- Nine M10 cap screws clamp a robot's shoulder reducer to an aluminium casting. Their heads, 16 mm across, would sink into it; this piece prevents that.
- The screws stand on an 84 mm circle, 40 degrees apart, in 11 mm holes.
- Each is tightened to about 30 kN. The casting yields at about 200 MPa.
- They sit at the bottom of a round recess, 103 mm across. From its floor to the motor above is 25 mm, and the heads take 10 of that.
- A gear hub of 28 mm turns in the middle.
- The joint carries up to 1,029 N m, reversing, and must not loosen.
- 1,500 a year.

A head of 16 mm over an 11 mm hole bears on only 106 mm². At 30 kN that is 283 MPa, more than the casting can take, so the screws would lose their tension.

One ring under all nine heads spreads the load. It is 101 mm outside and 67 mm inside, so it drops into the recess with 1 mm all round and stays well clear of the gear hub. Being 3 mm thick, it widens the load of each head from 16 mm to about 21 mm across. Within the ring's width and less the hole, that is about 215 mm² for each screw, or 140 MPa, which the casting bears. Nine loose washers would each have to be placed deep in the recess.

The ring is 3 mm thick. It is cut from tempered 42CrMo4 so that the heads don't dent it in turn. Laser cutting makes the outline and the nine 11 mm holes in one go. Tumbling takes off the burr, which would settle under load, and blackening finishes it.

The part in OpenSCAD (millimetres):

```openscad
// J2 pressure ring.

$fn = 192;

clearance_m10 = 11;
carrier_circle = 84;
carrier_bolts = 9;
carrier_bolts_start = 20;  // the angle of the first
pressure_ring_thick = 3;   // spreads the load of the carrier bolts' heads on the aluminium
pressure_ring_width = 17;
eps = 0.01;

module pressure_ring() {
    difference() {
        cylinder(h = pressure_ring_thick, d = carrier_circle + pressure_ring_width);

        translate([0, 0, -eps])
            cylinder(h = pressure_ring_thick + 2 * eps, d = carrier_circle - pressure_ring_width);

        for (i = [0 : carrier_bolts - 1])
            rotate([0, 0, carrier_bolts_start + i * 360 / carrier_bolts])
                translate([carrier_circle / 2, 0, -eps])
                    cylinder(h = pressure_ring_thick + 2 * eps, d = clearance_m10);
    }
}

pressure_ring();
```
